Background: a small electromagnetic clutch frees a crawler's wheels when its power fails. This is the half on the motor's shaft. z counts from the bulkhead's face along that shaft.

- Shaft: 6 mm, with a flat 2 mm from the axis, ending at z = 11.
- Fixed steel pot: floor at z = 1, a 12.3 mm throat up to z = 3.5.
- Fixed coil: 12.6 mm bore, z = 3.5 to 11.5.
- Armature: four square dogs between 10 and 16 mm diameter, each 43.5° wide. Engaged, their tips stand at z = 14 and the floor between them at 14.6. It draws back 0.8 mm.
- The return spring's plain 9.8 mm washer rests on this part's middle at z = 14.
- Peak torque 1.9 N m at 190 rpm. The part must also carry the coil's flux to the armature.

Two jobs pull apart here: the dogs want hard steel, the magnetic path wants soft. I take 16MnCr5, case-harden only the dogs and leave the rest soft.

A 12 mm hub fills the coil's bore. It runs 0.15 mm off the pot's throat, so the flux crosses a short gap, and 0.4 mm off the floor. Past the coil it widens to 16 mm, with 0.3 mm of clearance, to face the armature.

Four dogs 0.6 mm high answer the armature's. The 0.8 mm travel parts them with 0.2 mm to spare. At 6.5 mm mean radius the peak is 292 N on 4 × 3 × 0.6 = 7.2 mm², about 40 MPa, or 54 if only three touch. A 10 mm recess between the dogs takes the spring's washer.

The rotor is turned, the dogs are milled, and the flatted bore is broached to 6.04 mm for bonding to the shaft.

CAD program (CadQuery, mm):

```python
"""Clutch rotor."""

import math

import cadquery as cq

DOGS = 4
DOG_BORE = 10
DOG_ROOT = 14
DOG_HEIGHT = 0.6
DOG_PLAY = 3
DOG_TIP = DOG_ROOT + DOG_HEIGHT
CLUTCH_ROTOR = [(0, 1.4), (12, 1.4), (12, 11.8), (16, 11.8), (16, DOG_TIP), (0, DOG_TIP)]  # diameter and z
CHAMFER = 0.3
ROTOR_BORE = (6.04, 2.02)  # diameter and flat; bonded to the shaft


def flatted(d, flat, z, height):
    """A round with one flat, which lies "flat" from the axis toward +y."""
    x = math.sqrt((d / 2) ** 2 - flat**2)
    return (
        cq.Workplane("XY", origin=(0, 0, z))
        .moveTo(-x, flat)
        .threePointArc((0, -d / 2), (x, flat))
        .close()
        .extrude(height)
    )


def dog_gaps():
    """What is milled away between the dogs."""
    half = math.radians((180 / DOGS + DOG_PLAY / 2) / 2)
    x, y = 12 * math.cos(half), 12 * math.sin(half)
    plane = cq.Workplane("XY", origin=(0, 0, DOG_ROOT))
    gap = plane.polyline([(0, 0), (x, -y), (x, y)]).close().extrude(DOG_HEIGHT)
    gaps = plane.circle(DOG_BORE / 2).extrude(DOG_HEIGHT)
    for k in range(DOGS):
        gaps = gaps.union(gap.rotate((0, 0, 0), (0, 0, 1), 360 * k / DOGS))
    return gaps


rotor = (
    cq.Workplane("XZ")
    .polyline([(d / 2, z) for d, z in CLUTCH_ROTOR])
    .close()
    .revolve(360, (0, 0, 0), (0, 1, 0))
    .faces("<Z")
    .edges()
    .chamfer(CHAMFER)
    .cut(dog_gaps())
    .cut(flatted(*ROTOR_BORE, 0, DOG_TIP))
)

result = rotor
```
